Design the shaft that carries an airship's 3.8 m propeller and takes its torque from a gearbox. It sits at the extreme tail, where mass is costly. Positions are from the driven end.

- Driven end: a coupling of 20 mm bore with a 6 x 6 x 22 mm key, centred at 14 mm.
- Two 7005 bearings (25 x 47 x 12, inner ring 32 mm outside) at 47 to 59 and 190 to 202 mm, with a sleeve between. An M25 x 1.5 lock nut clamps them from the driven side.
- Propeller hub: 44 mm thick from 215 mm on, 25 mm bore, six M6 screws on a 64 mm circle, and an M16 cap behind it.
- Torque 22 N m steady, 90 N m peak. Thrust 47 N. Bending at the aft bearing 33 N m when the drive is steered.
- 300 rpm, -70 to +50 °C.
- Two a year.

At the tail every gram counts, so the shaft is 7075-T6: about 0.5 kg, where steel would be 1.3 kg. It is turned in one piece with its flange, then the keyway is milled and the flange drilled and tapped.

The driven end is 20 mm. Counted only on the 16.5 mm circle that the keyway leaves, 90 N m gives 102 MPa, well within this alloy. The bearing length is 25 mm, where 33 N m of bending gives 22 MPa.

A 31 mm shoulder stops the aft inner ring without touching the outer one. The M25 x 1.5 thread starts at 28 mm and runs out 2 mm under the front bearing, so the nut can always close on the ring.

An 80 mm flange, 10 mm thick, takes the six M6 screws. A 24.96 mm spigot centres the hub, and an M16 thread behind a 13 mm relief takes the cap.

CAD program (build123d, mm):

```python
"""Propeller shaft. z runs aft from the pivot on which the drive is steered; the driven end is at z = 243."""

import math
from functools import cache
from build123d import *

SHAFT_BEARINGS_Z, SHAFT_START_Z, SHAFT_SHOULDER_Z = (290, 433), 243, 271
KEY, KEY_L, KEY_Z = 6, 22, 257  # DIN 6885 for a 20 mm shaft
PROP_Z = 480  # from the pivot to the plane of the blades
HUB_T = 22
HUB_PCD = 64


def sin(degrees):
    return math.sin(math.radians(degrees))


def cos(degrees):
    return math.cos(math.radians(degrees))


def circle_of(pcd, count, start=0):
    return [(pcd / 2 * cos(start + 360 * k / count), pcd / 2 * sin(start + 360 * k / count)) for k in range(count)]


def chamfered(profile):
    """(radius, z) corners of a turned profile of (diameter, z) or (diameter, z, chamfer)."""
    points, out = [Vector(p[0] / 2, p[1]) for p in profile], []
    for k, (p, here) in enumerate(zip(profile, points)):
        sides = (points[k - 1], points[(k + 1) % len(points)])
        out += [here + (other - here).normalized() * p[2] for other in sides] if len(p) > 2 else [here]
    return [(p.X, p.Y) for p in out]


def half_section(profile):
    with BuildSketch(Plane.XZ) as section:
        Polygon(*chamfered(profile), align=None)
    return section.sketch


SHAFT_END_Z = SHAFT_BEARINGS_Z[1] + 12
CAP_THREAD = (PROP_Z + HUB_T + 3, PROP_Z + HUB_T + 17)  # M16
PROPELLER_SHAFT = [(0, SHAFT_START_Z), (20, SHAFT_START_Z, 0.8), (20, SHAFT_SHOULDER_Z), (25, SHAFT_SHOULDER_Z, 1.2), (25, SHAFT_END_Z), (31, SHAFT_END_Z, 0.3), (31, SHAFT_END_Z + 3),
                   (80, SHAFT_END_Z + 3, 0.5), (80, PROP_Z - HUB_T, 0.5), (24.96, PROP_Z - HUB_T), (24.96, PROP_Z + HUB_T - 1, 0.8), (16, PROP_Z + HUB_T - 1), (16, CAP_THREAD[1], 1.4), (0, CAP_THREAD[1])]
CAP_RELIEF = (13, PROP_Z + HUB_T - 1, CAP_THREAD[0])  # diameter, from, to
HUB_HOLES = circle_of(HUB_PCD, 6, 30)


@cache
def make_propeller_shaft():
    with BuildPart() as shaft:
        revolve(half_section(PROPELLER_SHAFT), Axis.Z)
        with BuildSketch(Plane.XZ):
            with Locations((CAP_RELIEF[0] / 2, CAP_RELIEF[1])):
                Rectangle(5, CAP_RELIEF[2] - CAP_RELIEF[1], align=Align.MIN)
        revolve(axis=Axis.Z, mode=Mode.SUBTRACT)
        with BuildSketch(Plane((6.5, 0, KEY_Z), x_dir=(0, 0, 1), z_dir=(1, 0, 0))):
            SlotOverall(KEY_L, KEY)
        extrude(amount=KEY, mode=Mode.SUBTRACT)
        with Locations(*[(x, y, PROP_Z - HUB_T) for x, y in HUB_HOLES]):
            Hole(3, 10)  # M6
    return shaft.part


result = make_propeller_shaft()
```
